Dust on a guide rail would be rolled in by the track rollers, so each of a carriage's six roller blocks needs something soft that cleans the rail as it passes. The rail is a flat bar, 50 mm high and 25 thick, whose top, bottom and outer faces are run on. The block's end face lies square to the travel, starts 1 mm outside the rail's outer face and is at least 28 mm wide; a steel backing plate 2 mm thick presses the piece onto it. It slides at up to 1.35 m/s, with a little oil, and is a wearing part: 1,200 a year go into new machines.

Felt holds oil and follows a worn rail, and a steel-rule die cuts the whole outline with its holes in one stroke, which suits a spare part.

The piece is a C, 76 mm high, 50 wide and 6 thick. Its notch is 49 mm high and 22.5 deep, which squeezes the felt by 0.5 mm on each face. A notch of the rail's own height, 50 mm, and 23 deep would only touch the three faces: nothing would press the felt on, and the first wear would open a gap. The two fingers are 13.5 mm deep and reach 23 mm over the 25 mm rail, which stops them 2 mm short of its inner face.

Two holes of 5.5 mm for M5 screws stand 15 mm outside the rail and 44 mm apart, in the middle of the block's face. The outer corners are rounded to 4 mm.

The model, in CadQuery:

```python
"""Wiper felt, which lies on three faces of the rail. x points outward from the bed's middle, with the rail's outer face at 437; y points up from the rail's mid-height, and z along the rail."""

import cadquery as cq

CLEARANCE = {3: 3.4, 4: 4.5, 5: 5.5, 6: 6.6, 8: 9, 10: 11, 12: 13.5, 16: 17.5, 20: 22}

BED_SIDE = 400
RAIL_H = 50
RAIL_T = 25
RAIL_Z = 242
SEAT_T = 12
RAIL_FACE = BED_SIDE + SEAT_T + RAIL_T
WIPER_T = 6
WIPER_BOLT_D = 5
WIPER_BOLTS = [(452, RAIL_Z - 22), (452, RAIL_Z + 22)]
WIPER_FROM, WIPER_TO, WIPER_HALF = BED_SIDE + SEAT_T + 2, 464, 38


def wiper_outline(gap):
    inner, half = RAIL_FACE + gap, RAIL_H / 2 + gap
    return [(WIPER_FROM, -WIPER_HALF), (WIPER_TO, -WIPER_HALF), (WIPER_TO, WIPER_HALF), (WIPER_FROM, WIPER_HALF),
            (WIPER_FROM, half), (inner, half), (inner, -half), (WIPER_FROM, -half)]


thickness = WIPER_T
gap = -0.5  # the notch is cut undersize, so that the rail squeezes the felt by this on each face

wiper = (
    cq.Workplane("XY")
    .polyline(wiper_outline(gap))
    .close()
    .extrude(thickness)
    .edges("|Z and >X")
    .fillet(4)
    .faces(">Z")
    .workplane(origin=(0, 0, 0))
    .pushPoints([(y, z - RAIL_Z) for y, z in WIPER_BOLTS])
    .hole(CLEARANCE[WIPER_BOLT_D])
)

result = wiper
```
